Job: the moving piston and rod of a double-acting gripper, 5,000 a year, at up to 0.7 MPa and 180 cycles a minute. Distances run rearwards from the body's front face.

- Rod bore 4 mm, up to 9.9 mm. A rod seal (3.8 × 1 mm O-ring) follows, then a ring with a 4.1 mm hole ending at 13.1 mm.
- Cylinder bore 6 mm, from there to 19.8 mm. Piston seal: 4 × 1 mm O-ring.
- A rubber bumper, 3.5 mm bore and 1 mm thick, lands on the ring's face at the forward stop.
- A flat cap at 22.1 mm makes the rear stop.
- Two lever forks, each 0.7 mm thick and 3.5 mm deep, lap at the centre with 0.1 mm between them. A 2 × 3.8 mm cross pin, a needle roller with ends domed to a 1.9 mm radius, drives them, from 2.21 mm forward to 4.82 mm back.

The piston goes in from the rear, through the rod seal.

Head and rod must share one axis to run in two bores, so they are a single turning in stainless 303, cross-reamed and slit afterwards.

The rod is 3.94 mm, 0.06 mm under its bore. At the front a 3.7 mm nose carries the cross pin and a 1.6 mm slot for the two forks. The nose is smaller than the rod seal's 3.8 mm bore, so the slot's edges pass the seal without squeezing it. The pin is a slip fit, and the rod bore shuts it in.

The head is 5.9 mm across and 3.4 mm long. Its groove, 4.25 mm at the root, gives the O-ring 12.5% squeeze before stretch: light, to keep drag down. Just ahead, a 3.5 mm groove holds the bumper.

A 3 mm tail meets the cap after 2.6 mm of stroke and leaves room round it for air to push on the head.

The model, in OpenSCAD:

```openscad
// Piston. Piston and rod in one. The origin is the centre pin's.

$fn = 96;
eps = 0.01;

BODY_L = 25.8;
BORE = 6;
BORE_FLOOR = 12.6;
ROD_BORE = 4;
CAP_L = 2.7;
PILOT_L = 1;
CAP_Y = BODY_L - PILOT_L - CAP_L;
LEAD_R = 0.15;  // lead-in at the front of the nose and of the head
LEAD_L = 0.3;
SLIP_D = 2.01;
PLAY = 0.06;
FINGER = 4;
OPEN_GAP = 12;
TRAVEL = 2;
OVERTRAVEL = 0.05;  // more than the play of the linkage, so an 8 mm part is still gripped
FOOT_L = 7.5;
FOOT_X = OPEN_GAP / 2 + FINGER - FOOT_L / 2;
PIVOT_X = FOOT_X - TRAVEL / 2;
PIVOT_Y = 2.2;
TIP_ARM = 4.5;
FORK_T = 0.7;
FORK_GAP = 0.05;
RAKE = 13;
SWING = asin(TRAVEL / 2 / TIP_ARM);
SWING_SHUT = asin((TRAVEL / 2 + OVERTRAVEL) / TIP_ARM);
PIN_Y = PIVOT_Y + PIVOT_X * tan(RAKE - SWING);
STROKE = PIVOT_Y + PIVOT_X * tan(RAKE + SWING_SHUT) - PIN_Y;
ROD_D = ROD_BORE - PLAY;
SLOT_END = 2.2;
SLOT_W = 2 * (FORK_T + 2 * FORK_GAP);
NOSE_D = 3.7;  // the slotted nose passes the rod seal without squeezing it
NOSE_L = 1.8;
NOSE_END = 2.4;
NOSE_LEAD = 0.5;
FLANGE_T = 0.5;
BUMPER_BORE = 3.5;
BUMPER_T = 1;
BUMPER_Y = BORE_FLOOR + FLANGE_T;
HEAD_D = 5.9;
HEAD_L = 3.4;
TAIL_D = 3;
HEAD_AT = BUMPER_Y + BUMPER_T - PIN_Y;  // from the centre pin
TAIL_AT = CAP_Y - STROKE - PIN_Y;
GROOVE_D = 4.25;
GROOVE_W = 1.4;

// Revolves a (radius, y) profile about the y axis.
module turned() {
    rotate([-90, 0, 0])
        rotate_extrude()
            children();
}

// The profile of a ring groove that starts at y.
module groove(y, width, root, rim) {
    translate([root / 2, y])
        square([(rim - root) / 2, width]);
}

PISTON_PROFILE = [
    [NOSE_D / 2 - LEAD_R, -NOSE_L],
    [NOSE_D / 2, LEAD_L - NOSE_L],
    [NOSE_D / 2, NOSE_END],
    [ROD_D / 2, NOSE_END + NOSE_LEAD],
    [ROD_D / 2, HEAD_AT],
    [HEAD_D / 2 - LEAD_R, HEAD_AT],
    [HEAD_D / 2, HEAD_AT + LEAD_L],
    [HEAD_D / 2, HEAD_AT + HEAD_L]
];

module piston() {
    difference() {
        turned()
            difference() {
                polygon(concat(
                    [[0, -NOSE_L]],
                    PISTON_PROFILE,
                    [[TAIL_D / 2, HEAD_AT + HEAD_L], [TAIL_D / 2, TAIL_AT], [0, TAIL_AT]]
                ));
                groove(HEAD_AT - BUMPER_T, BUMPER_T, BUMPER_BORE, ROD_BORE);
                groove(HEAD_AT + (HEAD_L - GROOVE_W) / 2, GROOVE_W, GROOVE_D, BORE);
            }
        translate([-BORE / 2, -NOSE_L - eps, -SLOT_W / 2])
            cube([BORE, NOSE_L + SLOT_END + eps, SLOT_W]);
        cylinder(d = SLIP_D, h = BORE, center = true);
    }
}

piston();
```
